Inside each digit of a prosthetic hand a small gearmotor turns the joint through this worm, which must also hold the joint when the current is off. The motor's shaft is Ø3 mm with a flat 1 mm from its centre and brings up to 0.26 N m at 405 rpm or less; the bronze wheel has 23 right-hand teeth of module 0.5, 25° pressure angle, profile shift +0.5 and teeth 0.1 mm thicker than standard less 0.02 mm for backlash, and its axis crosses 9 mm away. Thrust faces of Ø4.8 mm stand 2.55 mm below and 3.55 mm above the wheel's axis in a greased pocket 7.3 mm wide, thrust reaches 380 N running and about 800 N in a knock, and 1,800 are needed a year.

The wheel fixes the pitch: with a shifted radius of 6 mm in 9 mm between axes, the worm's pitch diameter is 6 mm. A single start then has a lead of 1.57 mm and an angle of 4.8°. Greased steel on bronze has a friction angle near 8°, so a push on the digit cannot turn it back.

It is turned from stainless 420, because the pocket may get damp, then hardened to 52 HRC and polished so that it wears the bronze slowly. The end faces are ground, since they run on the thrust faces. At 6 mm long it has 0.1 mm of end play.

The thread's grooves are 0.14 mm wider than half the lead at the pitch line: 0.1 for the thick bronze teeth and 0.04 for backlash. With the wheel's own 0.02 the pair has 0.06 mm of backlash. The outside is Ø7 mm, the root Ø4.75 mm. A broached bore of 3.1 mm with a flat slides onto the shaft and leaves 0.8 mm under the thread. The ends are chamfered 0.5 mm.

The part in build123d (millimetres):

```python
"""Worm."""

import math
from build123d import *

MODULE = 0.5
PRESSURE = 25
WORM_PITCH_D = 6
WORM_Z = (-2.5, 3.5)
BACKLASH = 0.04
THICKER = 0.1  # the bronze teeth gain this from the steel thread
LEAD = math.pi * MODULE
SHAFT_D = 3
SHAFT_FLAT = 1
LEAD_IN = 0.25
WORM_PLAY = 0.1
CUT = Mode.SUBTRACT


def belt(*wheels):
    """The face inside a belt laid anticlockwise round (x, y, radius); a negative radius is hollow, none is a corner."""
    wheels = [(Vector(w[0], w[1]), w[2] if len(w) > 2 else 0) for w in wheels]
    runs = []
    for (a, ra), (b, rb) in zip(wheels, wheels[1:] + wheels[:1]):
        angle = math.atan2((b - a).Y, (b - a).X) - math.acos((ra - rb) / (b - a).length)
        out = Vector(math.cos(angle), math.sin(angle))
        runs.append((a + out * ra, b + out * rb))
    edges = []
    for (p, q), (r, _) in zip(runs, runs[1:] + runs[:1]):
        edges.append(Edge.make_line(p, q))
        if (r - q).length > 1e-6:
            edges.append(Edge.make_tangent_arc(q, q - p, r))
    return Face(Wire(edges))


def upward(profile, z0, z1):
    """A plan (x, y), extruded along z."""
    return Solid.extrude(Plane.XY.offset(z0) * profile, (0, 0, z1 - z0))


def slab(u0, u1, v0, v1, r=0.0):
    """A rectangle by its sides, with corners of radius r."""
    return belt((u1 - r, v0 + r, r), (u1 - r, v1 - r, r), (u0 + r, v1 - r, r), (u0 + r, v0 + r, r))


def mouth(d, at, way, lead=LEAD_IN):
    """The lead-in chamfer of a hole that goes in from a point."""
    return Solid.make_cone(d / 2 + lead, 0, d / 2 + lead, Plane(origin=at, z_dir=way))


def spun(*points):
    """The solid that an (r, z) outline gives round z."""
    return Solid.revolve(Face(Wire.make_polygon([(r, 0, z) for r, z in points])), 360, Axis.Z)


def d_section(d, flat):
    with BuildSketch() as section:
        Circle(d / 2)
        add(slab(flat, d, -d, d), mode=CUT)
    return section.face()


GROOVE_FLOOR = LEAD / 2 + THICKER + BACKLASH - 2.5 * MODULE * math.tan(math.radians(PRESSURE))

with BuildPart() as worm:
    r, root, (low, end) = WORM_PITCH_D / 2 + MODULE, WORM_PITCH_D / 2 - 1.25 * MODULE, WORM_Z
    add(spun((0, low), (r - 0.5, low), (r, low + 0.5), (r, end - 0.5), (r - 0.5, end), (0, end)))
    gap = GROOVE_FLOOR / 2 + (r + 0.2 - root) * math.tan(math.radians(PRESSURE))
    section = Face(Wire.make_polygon([(root, 0, -GROOVE_FLOOR / 2), (r + 0.2, 0, -gap), (r + 0.2, 0, gap), (root, 0, GROOVE_FLOOR / 2)]))
    groove = Solid.sweep(section, Wire([Edge.make_helix(LEAD, LEAD, root)]), is_frenet=True)
    for turn in range(-3, 3):
        add(Pos(0, 0, (turn + 0.5) * LEAD) * groove, mode=CUT)
    add(upward(d_section(SHAFT_D + WORM_PLAY, SHAFT_FLAT + WORM_PLAY / 2), -5, 5), mode=CUT)
    add(mouth(SHAFT_D + WORM_PLAY, (0, 0, end), (0, 0, -1), 0.1), mode=CUT)

result = worm.part
```
